- Gives a dose ring its clicks and holds the setting while the pump is worked. Two sit opposite each other in each ring; 20,000 a year.
- All radii are from the ring's axis.
- Pocket in the ring: hub of 23.2 mm radius behind, end ribs 58.6° apart, 8.5 mm of height.
- Outside stands the fixed housing: a wall of 25.8 mm radius with 72 upright V-notches, 5° apart, 0.5 mm deep and 1.9 mm wide.
- The ring with its springs is pushed down into that wall from above.
- Both springs together: 0.1 to 0.4 N m to turn the ring, either way, over 300°.
- Greased, dry of reagent, 15 to 40 °C.

The spring has to give at every click and slide on a plastic wall. Acetal does both, and the shape comes out of a simple mould in one pull.

- **Form:** a bowed leaf, 1.2 mm thick and 8.2 mm high, on two feet about 20 mm apart. It spans 57°, which leaves each foot 0.8° to spread as the bow flattens.
- **Nose:** 1 mm radius, reaching 26.4 mm from the axis. In a notch it is still pressed back by about 0.26 mm, so the ring has no slack. On the land between notches it is pressed by 26.4 - 25.8 = 0.6 mm.
- **Room behind the bow:** 1 mm, which leaves 0.4 mm to spare at that travel.
- **Lead-in:** the nose tapers over 1.5 mm at both ends, so it slides into the housing, and the spring fits either way up.

The click sets the bow's thickness: a new pair takes about 0.33 N m, and 0.4 N m is allowed. As a beam on its two feet (acetal, 2700 N/mm²) the leaf has 48 × 2700 × 1.18 / 20³ = 19.1 N/mm. At the notch's edge the nose is pressed by 0.51 mm, which makes 9.8 N. The notch's flank rises at 28°; with a greased friction of 0.1, 0.66 of that force acts against the turn: 9.8 × 0.66 × 25.8 = 167 N mm, or 0.17 N m for each spring.

Stiffness goes with the cube of the thickness (`LEAF_T`), so with a bow of 1.55 mm the pair would take about 0.7 N m, far over the limit. The sum is rough, since the feet slide on a round hub. This is to be measured on first mouldings.

CAD program (FreeCAD, mm):

```python
"""Detent spring. A bowed leaf on two feet; its nose, with a lead-in at each end, is drawn 0.3 into the notch that it presses"""

from math import radians, sin

import FreeCAD as App
import Part
from FreeCAD import Vector

HUB_R = 23.2
LEAF_ARC = 57
LEAF_T = 1.2
LEAF_H = 8.2
LEAF_R = 25.4


def revolved(points, start=0, arc=360):
    """An outline of (r, z) turned about Z through arc degrees from start."""
    outline = [Vector(r, 0, z) for r, z in points]
    face = Part.Face(Part.makePolygon(outline + outline[:1]))
    face.rotate(Vector(0, 0, 0), Vector(0, 0, 1), start)
    return face.revolve(Vector(0, 0, 0), Vector(0, 0, 1), arc)


def sector(r0, r1, z0, z1, start=0, arc=360):
    return revolved([(r0, z0), (r1, z0), (r1, z1), (r0, z1)], start, arc)


leaf = sector(HUB_R, LEAF_R, 0, LEAF_H, -LEAF_ARC / 2, LEAF_ARC)
span = 2 * HUB_R * sin(radians(LEAF_ARC / 2 - 3))
relief = sector(0, LEAF_R - LEAF_T, 0, LEAF_H, -90, 180)
relief = relief.common(Part.makeBox(LEAF_R, span, LEAF_H, Vector(0, -span / 2, 0)))
leaf = leaf.cut(relief)

nose = revolved([(0, 0), (0.3, 0), (1, 1.5), (1, LEAF_H - 1.5), (0.3, LEAF_H), (0, LEAF_H)], 180)
nose.translate(Vector(LEAF_R, 0, 0))

result = leaf.fuse(nose).removeSplitter()
Part.show(result)
```
